The bench beam, 35 mm wide, folds between two like brackets on the rack's crossmember; design that bracket. Datum is the M10 fold bolt, with y up along the rack's uprights, which lean 8° to the rear, and x to the rear, square to them.

- The crossmember is 35 mm square. Its top face lies at y = -22.5 and its rear face at x = -21.
- The beam is locked by a 10 mm pin in either of two positions: at (-3.8, -62.9) when stored and at (-63.0, 0.5) when open.

In the worst case, a user sitting on the bench's head end, the bolt pushes down with 6.3 kN and the pin pushes up at the open position with 5.1 kN, shared by the two brackets. Hands come near it whenever the bench is folded. 20,000 a year.

The two pin positions lie on two sides of the crossmember, one above it and one behind it. An L-shaped plate reaches both, and its inner corner sits on the tube's top and rear faces. That gives two weld lines at right angles, and it locates the plate in the jig.

I blank it from 4 mm S355, with three pierced 10.5 mm holes, whose spacing is held by the tool. The bolt's share of 3.2 kN on 4 x 10 mm is 79 MPa of bearing pressure.

The arms end 14 mm beyond the pin holes' centres, which leaves almost 9 mm of metal there. The rim stands 17 mm above and behind the bolt. The two rear corners have a 10 mm radius, the other outer ones 3 mm. It is tumbled, and powder coated after welding.

CAD program (CadQuery, mm):

```python
"""Fold cheek."""

from math import cos, radians, sin
import cadquery as cq

SMALL = 35
ROD = 10
PLATE = 4
PLAY = 0.5
LEAN = 8
CROSS_H = 312
CROSS_BOW = 141.5
PIVOT_OUT, PIVOT_H, LOCK_R, CHEEK_RIM, FOLD_TILT = 103, 352, 63, 17, 3
FOLD = 90 + FOLD_TILT
BEAM_BEND = 8.5


def polar(start, length, angle):
    return start[0] + length * cos(radians(angle)), start[1] + length * sin(radians(angle))


def blanked(t, corners, holes=()):
    """A flat piece on z = 0, from its corners (x, y, radius), with round holes (x, y, diameter)."""
    plate = cq.Workplane("XY").polyline([c[:2] for c in corners]).close().extrude(t)
    for x, y, radius in corners:
        plate = plate.edges(cq.selectors.NearestToPointSelector((x, y, t / 2))).fillet(radius)
    for x, y, d in holes:
        plate = plate.faces(">Z").workplane(origin=(0, 0, 0)).moveTo(x, y).hole(d)
    return plate


TAIL_WAY = LEAN - FOLD_TILT - BEAM_BEND - 90  # the beam's tail, seen from the upright
LOCK_STORED, LOCK_OPEN = polar((0, 0), LOCK_R, TAIL_WAY), polar((0, 0), -LOCK_R, TAIL_WAY + FOLD)
CHEEK_STEP = PIVOT_OUT - CROSS_BOW + SMALL / 2, CROSS_H + SMALL / 2 - PIVOT_H
CHEEK_END = LOCK_R + 14
FOLD_CHEEK = dict(
    t=PLATE,
    corners=[
        (CHEEK_RIM, CHEEK_RIM, 10),
        (-CHEEK_END, CHEEK_RIM, 3),
        (-CHEEK_END, CHEEK_STEP[1], 3),
        (*CHEEK_STEP, 2),
        (CHEEK_STEP[0], -CHEEK_END, 3),
        (CHEEK_RIM, -CHEEK_END, 10),
    ],
    holes=[(*at, ROD + PLAY) for at in ((0, 0), LOCK_STORED, LOCK_OPEN)],
)

result = blanked(**FOLD_CHEEK)
```
